Wanted: a plain bearing for a link plate that swings on the camshaft of a circuit breaker's mechanism.

- Shaft: steel, 19.95 mm in diameter. It makes one turn per operation, while the link swings 17.5° back and forth.
- Link: a steel plate 4 mm thick, with a reamed hole of 22 mm. The bearing must stay fixed in it.
- Parts on both sides run within 0.1 mm of the plate's faces, so nothing may project.
- Once fitted, the bearing should have about 0.05 mm of play on the shaft, without reaming.
- Two links share a thrust of about 950 N, so each bearing takes at most 475 N.
- 10,000 operations, with no greasing in service.
- Each breaker has two such links; 4,000 breakers a year make 8,000 bearings.

Steel on steel would gall here without fresh grease, so a bronze ring goes between link and shaft. The pressure is low: 475 N on 20 x 4 mm is 5.9 MPa, which phosphor bronze bears easily at these slow, short movements.

The ring is 4 mm long, the plate's own thickness, because a flange would rub on the neighbours. It is turned, chamfered and bored from drawn tube and parted off.

Shaft and hole leave a wall of only 1 mm, and so thin a ring gives way when it is pressed in. The outside is 22.06 mm for the 22 mm hole, and nearly all of that 0.06 mm shows up again as a smaller bore. The ring is therefore bored to 20.06 mm. Pressed in, it closes to about 20 mm and has the 0.05 mm of play on the shaft. Bored to 20 mm at the start, it would close to 19.94 mm and bind.

With sharp edges the ring would have nothing to lead its 22.06 mm into the 22 mm hole, so it would tilt or be shaved as it is pressed in. The outside therefore has a chamfer at one end, 0.5 mm long at 15°, which brings that edge down to 21.8 mm; this end goes in first.

CAD program (build123d, mm):

```python
"""Link bush. Bored over size by as much as pressing it in closes it."""

from build123d import *

TIGHT = 0.03  # interference of the pressed bush on each side, so twice this on the diameter
LINK_BUSH = (20, 22)
LENGTH = 4  # the link's thickness
LEAD, LEAD_SLOPE = 0.5, 15  # length and angle of the chamfer that leads it into the link
CUT = Mode.SUBTRACT
ORIGIN = (0, 0)


def discs(diameter, *centres):
    with BuildSketch(mode=Mode.PRIVATE) as sketch:
        with Locations(*centres or [ORIGIN]):
            Circle(diameter / 2)
    return sketch.sketch


def prism(plane, sketches, start, end, mode, draft, rounded):
    base = plane.offset(start)
    way = plane.z_dir * (1 if end > start else -1)
    faces = [base * face for sketch in (sketches if isinstance(sketches, list) else [sketches]) for face in sketch.faces()]
    if not draft and not rounded:
        return extrude(faces, abs(end - start), way, mode=mode)
    blocks = [extrude(face, abs(end - start), way, mode=Mode.PRIVATE).solid() for face in faces]
    if draft:
        blocks = [block.draft([wall for wall in block.faces() if abs(wall.normal_at().dot(way)) < 0.5], Plane(base.origin, z_dir=way), draft)
                  for block in blocks]
    if rounded:
        blocks = [block.fillet(rounded, block.faces().sort_by(Axis(base.origin, way))[-1].edges()) for block in blocks]
    return add(blocks, mode=mode)


def along_z(sketch, start, end, mode=Mode.ADD, draft=0, rounded=0):
    """Extrudes an (x, y) sketch."""
    prism(Plane.XY, sketch, start, end, mode, draft, rounded)


def make_link_bush():
    """Its chamfered end goes into the link first."""
    bore, outside = [d + 2 * TIGHT for d in LINK_BUSH]
    with BuildPart() as bush:
        along_z(discs(outside), 0, LENGTH - LEAD)
        along_z(discs(outside), LENGTH - LEAD, LENGTH, draft=LEAD_SLOPE)
        along_z(discs(bore), 0, LENGTH, CUT)
    return bush.part


result = make_link_bush()
```
